- Hangs a spray boom under a drone's motor mount by the boom's soft silicone root.
- Datum: the mount's flat underside, on the motor's axis.
- Root: 24 mm in diameter, with a flange 30 mm across and 3 mm thick at its top, which lies against the mount. The boom's rigid tube starts 32 mm down inside it, and a cross bolt passes at 44 mm.
- Mount: two pilot holes of 2.5 mm, 20 mm either side of the axis, for 2.9 mm screws. Drain holes of 3.4 mm, 33 mm out on the same line, must stay open.
- The boom weighs about 0.2 kg. It must give when it hits stalks or the ground, and hang straight afterwards.
- Chemicals, water, vibration.
- 4,000 a year.

Silicone can't be screwed up directly, because it would tear at the holes. A rigid ring clamps its flange instead. The recess is 2.6 mm deep for a 3 mm flange, so the rubber is squeezed by 0.4 mm and can't rattle.

Below the recess a sleeve runs down to 20 mm and keeps the upper part of the root straight. Between its end and the rigid tube 12 mm of silicone remain free, and there the boom bends. The sleeve's wall is about 2.4 mm. Its lower inner edge is rounded by 1 mm, because the silicone bends over it and a square edge would cut it in time. The mould's cavity forms the radius from below.

Two ears, 5 mm thick, take the screws. They end 24.5 mm from the axis, well short of the drains. The ring's wall runs down to 5 mm at 17.2 mm from the axis, and the screws' heads, up to 5.6 mm across, reach in just as far. Under ears of 4.4 mm they would scrape on the wall's last 0.6 mm; under these they sit below it, where the ring tapers inward.

Four short ribs stand round the ring. They are 6 mm tall, so that they end on the ring. At 9 mm they would hang below it, with a gap of at most 0.8 mm to the sleeve, which would take a fragile blade of steel in the mould.

Glass-filled nylon resists the spray. One core forms the stepped bore, and no slides are needed.

CAD program (build123d, mm):

```python
"""Nozzle adapter. Holds the soft root's flange under the motor mount; z = 0 is its top."""

from math import dist, radians, tan
from build123d import *

DRAFT = 1
CLEAR_D = 3.3
ADAPTER_SCREW_Y = 20
ROOT_R = 12
Z = Vector(0, 0, 1)


def slope(angle):
    return tan(radians(angle))


def level(z):
    return Plane.XY.offset(z)


def rectangle(x0, x1, y0, y1):
    return [(x0, y0), (x1, y0), (x1, y1), (x0, y1)]


def sides(points):
    return list(zip(points, points[1:] + points[:1]))


def area(points):
    return sum(a[0] * b[1] - a[1] * b[0] for a, b in sides(points)) / 2


def inset(points, by):
    """The outline with all its sides moved inward."""
    hand = 1 if area(points) > 0 else -1
    normals = [(hand * (a[1] - b[1]) / dist(a, b), hand * (b[0] - a[0]) / dist(a, b)) for a, b in sides(points)]
    return [tuple(p[k] + by * (m[k] + n[k]) / (1 + m[0] * n[0] + m[1] * n[1]) for k in (0, 1))
            for p, m, n in zip(points, normals[-1:] + normals, normals)]


def wire(plane, points, height=0):
    return Wire.make_polygon([plane.from_local_coords((x, y, height)) for x, y in points])


def prism(plane, points, depth, draft=DRAFT):
    """An outline extruded from a plane, narrowing by the draft as it goes."""
    if not draft:
        return Solid.extrude(Face(wire(plane, points)), plane.z_dir * depth)
    return Solid.make_loft([wire(plane, points), wire(plane, inset(points, abs(depth) * slope(draft)), depth)], ruled=True)


def peg(at, way, d, length, draft=0):
    """A boss or a hole from a point along a way, narrowing by the draft."""
    plane = Plane(tuple(at), z_dir=tuple(way))
    return Solid.make_cone(d / 2, d / 2 - length * slope(draft), length, plane) if draft else Solid.make_cylinder(d / 2, length, plane)


def section(points, plane=Plane.XZ):
    with BuildSketch(plane) as sketch:
        Polygon(*(points if area(points) > 0 else points[::-1]), align=None)
    return sketch.sketch


def cut(*shapes):
    add(list(shapes), mode=Mode.SUBTRACT)


with BuildPart() as part:
    revolve(section([(ROOT_R + 3.2, 0), (ROOT_R + 5.4, 0), (ROOT_R + 5.2, -5), (ROOT_R + 2.8, -7), (ROOT_R + 2.5, -20), (ROOT_R + 0.1, -20), (ROOT_R + 0.3, -2.6), (ROOT_R + 3.1, -2.6)]), Axis.Z)
    fillet(part.edges().filter_by(GeomType.CIRCLE).sort_by(SortBy.RADIUS)[0], 1)  # the sleeve's lower inner edge, over which the root bends
    for k in (-1, 1):
        add(peg((0, k * ADAPTER_SCREW_Y, 0), -Z, 9, 5, DRAFT))  # the screw's head sits below the ring's wall
        cut(peg((0, k * ADAPTER_SCREW_Y, 0), -Z, CLEAR_D, 6))
    add([Rot(0, 0, a) * prism(level(0), rectangle(ROOT_R + 3.4, ROOT_R + 9, -2, 2), -6) for a in (-35, 35, 145, 215)])  # they end on the ring

result = part.part
```
